On the outside of a welding robot's lower arm, one piece must hold the wire buffer and also anchor both hose packs, so that their pull never reaches the buffer's sockets. The arm offers four M8 threads on 78 mm across by 218 mm along, on pads 3 mm proud; from the centre of that pattern (across, along) the buffer takes four M6 screws on 70 × 90 mm centred at (−16, 12), one pack clamp takes two at (1, 152) and (−39, 152), and the other two at (−67, −159) and (−33, −179). Allow a 200 N tug on either pack in any direction, spatter all round, and 1,500 pieces a year.

A single flat plate ties clamps and buffer together, so a tug on a pack goes through the plate into the arm's four M8 screws and not through a socket.

It is laser cut from 6 mm mild steel. The thickness comes from the threads: there are only 3 mm behind the plate, too little for nuts, and 6 mm gives each of the eight M6 threads six turns. Strength follows. The lower clamp stands about 60 mm beyond the nearest M8 row, so 200 N gives 12 N m, and the plate, over 100 mm wide there, sees about 20 MPa.

The outline wraps the outer screws, with an 18 mm radius round the clamp threads and 12 mm round the M8 holes at one side. It has no sharp corner for a hose to rub on. A 44 × 140 mm window behind the buffer takes out 0.28 kg. At about 367 mm long the plate has its edges broken on the mill before painting.

The model, in FreeCAD:

```python
"""Buffer carrier. X runs across the arm and Y along it; the centre of the M8 pattern lies at (0, 383).
z = 0 bears on the arm's pads, and the buffer and clamps sit on the face at z = 6."""

import FreeCAD as App
import Part
from FreeCAD import Vector
from math import acos, atan2, cos, dist, pi, radians, sin


def polar(radius, angle, centre=(0, 0)):
    return centre[0] + radius * cos(radians(angle)), centre[1] + radius * sin(radians(angle))


def bolt_square(width, height, centre=(0, 0)):
    return [(centre[0] + i * width / 2, centre[1] + j * height / 2) for i, j in ((-1, -1), (1, -1), (1, 1), (-1, 1))]


def shifted(spots, centre, angle=0):
    return [polar(v, angle + 90, polar(u, angle, centre)) for u, v in spots]


CENTRE = (0, 0)
CLEAR = {3: 3.4, 4: 4.5, 5: 5.5, 6: 6.6, 8: 9, 10: 11, 12: 13.5, 16: 18}
EQUIPMENT_SPOTS = bolt_square(78, 218, (0, 383))
CARRIER_T = 6
BUFFER_SPOTS = bolt_square(70, 90, (-16, 395))
PACK_CLAMP_SPOTS = [(0, -20), (0, 20)]
PACK_SOCKETS = {"torch": ((-19, 473), 90, 62), "supply": ((-10, 283), 240, 80)}  # the socket's mouth, its way out, and how far off the clamp stands
CLAMP_THREADS = [spot for mouth, angle, reach in PACK_SOCKETS.values() for spot in shifted(PACK_CLAMP_SPOTS, polar(reach, angle, mouth), angle)]
CARRIER = [*((*spot, 12) for spot in EQUIPMENT_SPOTS[1:3]), *((*spot, 18) for spot in CLAMP_THREADS)]


def oblong(width, height, r=0, centre=CENTRE, angle=0):
    return [(*spot, r) for spot in shifted(bolt_square(width - 2 * r, height - 2 * r), centre, angle)]


def tangents(circles):
    """Where an outline that wraps the circles meets each, crowns it and leaves it."""
    normals = [atan2(b[1] - a[1], b[0] - a[0]) - acos((a[2] - b[2]) / dist(a[:2], b[:2])) for a, b in zip(circles, circles[1:] + circles[:1])]
    arcs = []
    for (u, v, r), meets, leaves in zip(circles, normals[-1:] + normals, normals):
        swept = (leaves - meets) % (2 * pi)
        arcs.append([Vector(u + r * cos(meets + part * swept), v + r * sin(meets + part * swept), 0) for part in (0, 0.5, 1)])
    return arcs


def outline(circles):
    arcs = tangents(circles)
    edges = []
    for arc, following in zip(arcs, arcs[1:] + arcs[:1]):
        edges.append(Part.Arc(*arc).toShape())
        edges.append(Part.LineSegment(arc[2], following[0]).toShape())
    return Part.Face(Part.Wire(edges))


circles = CARRIER
thickness = CARRIER_T
holes = [(CLEAR[8], EQUIPMENT_SPOTS), (6, BUFFER_SPOTS + CLAMP_THREADS)]  # M8 clearance, M6 threads
windows = [oblong(44, 140, 15, (-16, 385))]

sheet = outline(circles).extrude(Vector(0, 0, thickness))
cuts = [Part.makeCylinder(d / 2, thickness + 2, Vector(x, y, -1)) for d, spots in holes for x, y in spots]
for window in windows:
    cuts.append(outline(window).translated(Vector(0, 0, -1)).extrude(Vector(0, 0, thickness + 2)))

result = sheet.cut(cuts)
Part.show(result)
```
